First segment of a robot thumb, holding its own bend drive. Datum: the bend axis; x along it, y to the thumb's back, z to its tip; mm.
- Bend pin 3 dia in two flanged bushes, 4.5 outside. The carrier and its fixed 17-tooth gear fill 6.2 at the middle; its outer prongs stand at x −5.4 and 7.
- Worm (10.8 dia), M12 × 0.5 thrust seat and gearmotor (12 × 31) in one line, x −1.1, 11.6 behind the axis, leaning 5.3° to the palm; motor face 10.4 beyond the axis. Thrust 206 N. The worm's root end runs in a third 4.5 bush; an M2.5 set screw from the palm's side, 15.6 beyond the axis, holds the motor.
- Tip joint at y 8, z 51.4: pin 3 × 16.2, hub 14 wide.
- A coupling link runs from x 5.3–6.9 at the root to a 7.2 wide plate at the back, z 42–47.
- A rubber sleeve's neck grips z 28.8 to 32; link and motor lead pass under it.
- 15 N on the tip, 17 past its joint.
- 1,000 a year.

Drive, link and lead must share a segment about 17 mm wide, so I mill one piece of 6061-T6 that is gear case at the root and shell beyond. One piece also keeps worm and bend pin at their 11.6 mm centre distance.

The root is a yoke 10.4 mm wide with a 6.4 mm slot, giving 2 mm cheeks for the bushes. Bush seat, worm chamber, thread and motor bore are cut in line from the tip's end.

From z 27 the shell is hollow, 14.2 mm wide inside, which leaves about 1.5 mm at its sides and also forms the fork for the tip's 14 mm hub. A U-shaped window 9.6 mm wide in the back gives the 7.2 mm plate room to move.

Link and lead leave by a hatch on the palm side. A 5 mm tie across its middle joins shell and gear case there. A 0.6 mm groove for the sleeve's bead leaves 0.9 mm of wall at the sides, but only 0.67 mm at the middle of the back.

The part in CadQuery (millimetres):

```python
"""Thumb housing."""

import math
import cadquery as cq

FORK_LEAD = 0.5
PIN_D = 3
HEAD_SEAT = 5.2
THUMB_PIN = 16.2
BUSH_D = 4.5
BUSH_PROUD = 0.1
FLANGE_SEAT = 5.8
FLANGE_T = 0.4
MODULE = 0.8
SHIFT = 0.25
WORM_PD = 9.2
HOB_R = WORM_PD / 2 + SHIFT * MODULE
CHAMBER_D, CHAMBER_Z, CASE_TOP, CASE_CORNER, HUMP_R, SLEEVE_R, SLEEVE_TOP, SLEEVE_END = 11.1, 3.7, 5.6, 3.5, 6.4, 6.85, -6, -18
BEARING_W = 4
BEARING_Z = -4.2
SEAT_D = 12
SEAT_PITCH = 0.5
SEAT_PILOT = 1
SEAT_T = 2.2
SEAT_Z = BEARING_Z - BEARING_W
MOTOR_Z = SEAT_Z - SEAT_T
PILOT_END = SEAT_Z + SEAT_PILOT + 0.4
TAP_END = SEAT_Z + 0.5
MOTOR_BORE = 12.02
BORE_END = MOTOR_Z + 0.2
LOCK_Z = -15.6
SET_SCREW_D = 2.5
YOKE_W = 10.4
YOKE_R = 4.3
YOKE_SLOT = 6.4
NOSE_Y = -6.9
THUMB_FLOOR = -8.7

# the thumb's worm wheel: its teeth, its width, and where it lies across the yoke
GEAR_TEETH, GEAR_W, GEAR_X = 17, 4, -1.1
GEAR_FACE = GEAR_X + GEAR_W / 2
CENTRES = MODULE * GEAR_TEETH / 2 + HOB_R
WALL, SLOT_BACK = CENTRES - 6.2, CENTRES - 3.8  # the back of the yoke's slot, beside the wheel and behind it

THUMB_LINK = 52
THUMB_JOINT_Y = 8
THUMB_JOINT_Z = math.sqrt(THUMB_LINK ** 2 - THUMB_JOINT_Y ** 2)
THUMB_ROWS = [(17.5, -8.5, 8.5, -1.6, 17.1, (2.6, 3.9), 8), (32, -8.6, 8.6, -1.6, 16.8, (2.4, 3.9), 8), (45, -8.6, 8.6, -1, 16.9, (2.5, 3.6), 8), (57, -8.5, 8.5, -0.5, 16.6, (3.2, 3.4), 8)]
THUMB_FORK, THUMB_FORK_Z, THUMB_EAR_R, THUMB_WINDOW, THUMB_WINDOW_Z = 14.2, 45.6, 4.2, 9.6, 38
THUMB_FORK_Y = 13.8
THUMB_SEAM_Z = 50.4
CAVITY_Z, CAVITY_Y, HATCH_Y, HATCH_Z, CASE_TILT, CASE_FRONT = 27, (0.3, 15.6), 10.5, 29, 5.3, -0.4
TIE_W, TIE_BLEND = 5, 2.2  # the tie across the hatch joins gear case and shell on the palm's side
NECK_BEAD = 0.6
BOOT_NECK = (28.8, 32)


def polar(r, angle, about=(0, 0)):
    return about[0] + r * math.cos(math.radians(angle)), about[1] + r * math.sin(math.radians(angle))


def belt(work, *circles):
    """The outline of a belt laid anticlockwise round circles (u, v, r); it passes outside one of negative radius."""
    normals = []
    for a, b in zip(circles, circles[1:] + circles[:1]):
        normals.append(math.degrees(math.atan2(b[1] - a[1], b[0] - a[0]) - math.acos((a[2] - b[2]) / math.dist(a[:2], b[:2]))))
    for k, (u, v, r) in enumerate(circles):
        wrap = (normals[k] - normals[k - 1]) % 360 - 360 * (r < 0)
        first, middle, last = [polar(r, normals[k - 1] + wrap * t, (u, v)) for t in (0, 0.5, 1)]
        work = work.lineTo(*first) if k else work.moveTo(*first)
        if r:
            work = work.threePointArc(middle, last)
    return work.close()


def block(x0, x1, y0, y1, z0, z1):
    return cq.Workplane("XY", origin=(x0, y0, z0)).box(x1 - x0, y1 - y0, z1 - z0, centered=False)


def tilted(part):
    """Leans a part with the gear case."""
    return part.rotate((0, 0, 0), (1, 0, 0), CASE_TILT)


def cross_hole(d, y, z, x0=-12, x1=12):
    return cq.Workplane("YZ", origin=(x0, y, z)).circle(d / 2).extrude(x1 - x0)


def section(z, x0, x1, y0, y1, n, mid):
    """The outline at height z: x0 to x1 wide at y = mid, y0 to y1 deep. n: 2 an ellipse, 3 full, 6 nearly square; (above, below) mid."""
    x, half, edges = (x0 + x1) / 2, (x1 - x0) / 2, []
    for high, power in zip((y1 - mid, y0 - mid), n):
        fine = []
        for k in range(401):
            t = k * math.pi / 400
            rise = abs(math.sin(t)) ** (2 / power) if 0 < k < 400 else 0
            fine.append(cq.Vector(x + half * math.copysign(abs(math.cos(t)) ** (2 / power), math.cos(t)), mid + high * rise, z))
        run = [0]
        for a, b in zip(fine, fine[1:]):
            run.append(run[-1] + (b - a).Length)
        points = [fine[0]]
        for k in range(1, 12):
            s = run[-1] * k / 12
            i = max(j for j, length in enumerate(run) if length <= s)
            points.append(fine[i] + (fine[i + 1] - fine[i]) * ((s - run[i]) / (run[i + 1] - run[i])))
        points.append(fine[-1])
        ways = [cq.Vector(0, math.copysign(run[-1] / 12, way * high), 0) for way in (1, -1)]
        edges.append(cq.Edge.makeSpline(points, tangents=ways, parameters=list(range(13)), scale=False))
    return cq.Wire.assembleEdges(edges)


def even(rows, count=20):
    """Rows at even steps, on curves that pass through the given ones and never overshoot them: a loft through uneven sections bulges."""
    flat = [(*r[:5], *r[5], r[6]) for r in rows]
    steps = [math.hypot(b[0] - a[0], max(abs(v - u) for u, v in zip(a[1:5], b[1:5]))) for a, b in zip(flat, flat[1:])]
    rates = [[(v - u) / h for u, v in zip(a, b)] for a, b, h in zip(flat, flat[1:], steps)]
    slopes = [rates[0], *([2 * p * q / (p + q) if p * q > 0 else 0 for p, q in zip(a, b)] for a, b in zip(rates, rates[1:])), rates[-1]]
    out = []
    for i in range(count):
        s, k = i * sum(steps) / (count - 1), 0
        while k < len(steps) - 1 and s > steps[k]:
            s, k = s - steps[k], k + 1
        t, h = s / steps[k], steps[k]
        r = [(1 + 2 * t) * (1 - t) ** 2 * a + t * (1 - t) ** 2 * h * p + t * t * (3 - 2 * t) * b + t * t * (t - 1) * h * q for a, b, p, q in zip(flat[k], flat[k + 1], slopes[k], slopes[k + 1])]
        out.append((*r[:5], (r[5], r[6]), r[7]))
    return out


def body(rows):
    """A smooth solid along Z through rows (z, x0, x1, y0, y1, n, mid)."""
    return cq.Workplane(obj=cq.Solid.makeLoft([section(*row) for row in rows]))


def case_plan(work, radius, front_y):
    """The yoke's flats, running by two hollows into a barrel of that radius round the worm."""
    w, blend = YOKE_W / 2, 4.2
    right, left = ((x, CENTRES - math.sqrt((radius + blend) ** 2 - (x - GEAR_X) ** 2) - 0.2, -blend) for x in (w + blend, -w - blend))
    return belt(work, (w, front_y, 0), right, (GEAR_X, CENTRES, radius), left, (-w, front_y, 0))


def neck_row(z, sink):
    _, _, half, y0, y1, n, mid = THUMB_ROWS[1]
    return z, sink - half, half - sink, y0 + sink, y1 - 0.8 * sink - 0.05, n, mid


def neck_groove():
    low, high = BOOT_NECK[0] - 0.2, BOOT_NECK[1] + 0.2
    rows = [neck_row(low, -0.2), neck_row((low + high) / 2, NECK_BEAD), neck_row(high, -0.2)]
    return block(-12, 12, -4, 20, low, high).cut(body(rows))


def thumb_case():
    """The gear case under the bellows, along its motor."""
    back = CENTRES + SLEEVE_R + 0.2
    sleeve = case_plan(cq.Workplane("XY", origin=(0, 0, -SLEEVE_TOP)), SLEEVE_R, -YOKE_R - 1).extrude(1 - SLEEVE_END + SLEEVE_TOP)
    hump = case_plan(cq.Workplane("XY", origin=(0, 0, -CASE_TOP - 1)), HUMP_R, -YOKE_R - 1).extrude(CASE_TOP + 1 - SLEEVE_TOP)
    profile = belt(
        cq.Workplane("YZ", origin=(-10, 0, 0)),
        (0, 0, YOKE_R),
        (5, 3 - CASE_TOP, 3),
        (back - CASE_CORNER, CASE_CORNER - CASE_TOP, CASE_CORNER),
        (back, HATCH_Z, 0),
        (CASE_FRONT, HATCH_Z, 0),
        (CASE_FRONT - 3.2, 7.6, -3.2),
    ).extrude(20)
    case = sleeve.union(hump).intersect(profile)
    # the yoke's slot
    half = YOKE_SLOT / 2
    for right, depth in ((half, WALL), (GEAR_FACE + 0.2, SLOT_BACK)):
        case = case.cut(block(-half, right, NOSE_Y - 1, depth, -10, -THUMB_FLOOR).edges("|Y").fillet(1.6))
    return case


fork, hatch = THUMB_FORK / 2, -SLEEVE_END

housing = body(even(THUMB_ROWS)).cut(neck_groove())
housing = housing.intersect(
    belt(
        cq.Workplane("YZ", origin=(-10, 0, 0)),
        (18, 0, 0),
        (18, THUMB_SEAM_Z, 0),
        (THUMB_JOINT_Y, THUMB_JOINT_Z, THUMB_EAR_R),
        (-0.6, 45.4, -2.6),
        (-2.5, 42.4, 0),
        (-2.5, 0, 0),
    ).extrude(20)
)
housing = housing.cut(tilted(block(-10, 10, -5, 25, 0, hatch)))
housing = housing.union(tilted(thumb_case()))

# room for motor, strut and leads, which leave by the hatch on the palm's side, left and right of the tie
cavity = block(-fork, fork, *CAVITY_Y, CAVITY_Z, 60)
cavity = cavity.edges("|Z and <Y").fillet(3.2).edges("|Z and >Y").fillet(fork - 0.5)
housing = housing.cut(cavity)
for x0, x1 in ((-15, -TIE_W / 2), (TIE_W / 2, 15)):
    housing = housing.cut(tilted(block(x0, x1, HATCH_Y - 15, HATCH_Y, hatch, HATCH_Z).edges("|Y").fillet(TIE_BLEND)))

housing = housing.cut(block(-fork, fork, -8, THUMB_FORK_Y, THUMB_FORK_Z, 60).edges("|Z").fillet(1.6))
housing = housing.cut(
    cq.Workplane("XZ", origin=(0, THUMB_JOINT_Y, (THUMB_WINDOW_Z + 60) / 2))
    .slot2D(60 - THUMB_WINDOW_Z, THUMB_WINDOW, 90)
    .extrude(THUMB_JOINT_Y - 20)
)

# bush seat, worm chamber, pilot and thread of the thrust seat, and the motor's bore, all in line; the set screw's hole across
for d, z in ((BUSH_D, CASE_TOP + 1), (CHAMBER_D, CHAMBER_Z), (SEAT_D - SEAT_PITCH, PILOT_END), (SEAT_D, TAP_END), (MOTOR_BORE, BORE_END)):
    housing = housing.cut(tilted(cq.Workplane("XY", origin=(GEAR_X, CENTRES, -z)).circle(d / 2).extrude(z - MOTOR_Z + 30)))
housing = housing.cut(
    tilted(cq.Workplane("XZ", origin=(GEAR_X, CENTRES, -LOCK_Z)).circle(SET_SCREW_D / 2).extrude(CENTRES - CASE_FRONT))
)

# a bore through both cheeks, spot-faced for the flanges of the bushes
housing = housing.cut(cross_hole(BUSH_D, 0, 0))
for s in (-1, 1):
    housing = housing.cut(cross_hole(FLANGE_SEAT, 0, 0, s * (YOKE_W / 2 + BUSH_PROUD - FLANGE_T), s * 12))

# chamfers on the inner edges at the tips of the fork
tip = THUMB_JOINT_Z + THUMB_EAR_R
housing = housing.cut(
    cq.Workplane("XZ", origin=(0, -10, 0))
    .polyline([
        (-fork, tip - FORK_LEAD),
        (fork, tip - FORK_LEAD),
        (fork + 2 * FORK_LEAD, tip + FORK_LEAD),
        (-fork - 2 * FORK_LEAD, tip + FORK_LEAD),
    ])
    .close()
    .extrude(-30)
)

# the hole of the pivot pin, with a sunk seat for the screw head on each side
housing = housing.cut(cross_hole(PIN_D, THUMB_JOINT_Y, THUMB_JOINT_Z))
for s in (-1, 1):
    housing = housing.cut(cross_hole(HEAD_SEAT, THUMB_JOINT_Y, THUMB_JOINT_Z, s * THUMB_PIN / 2, s * 12))

result = housing
```
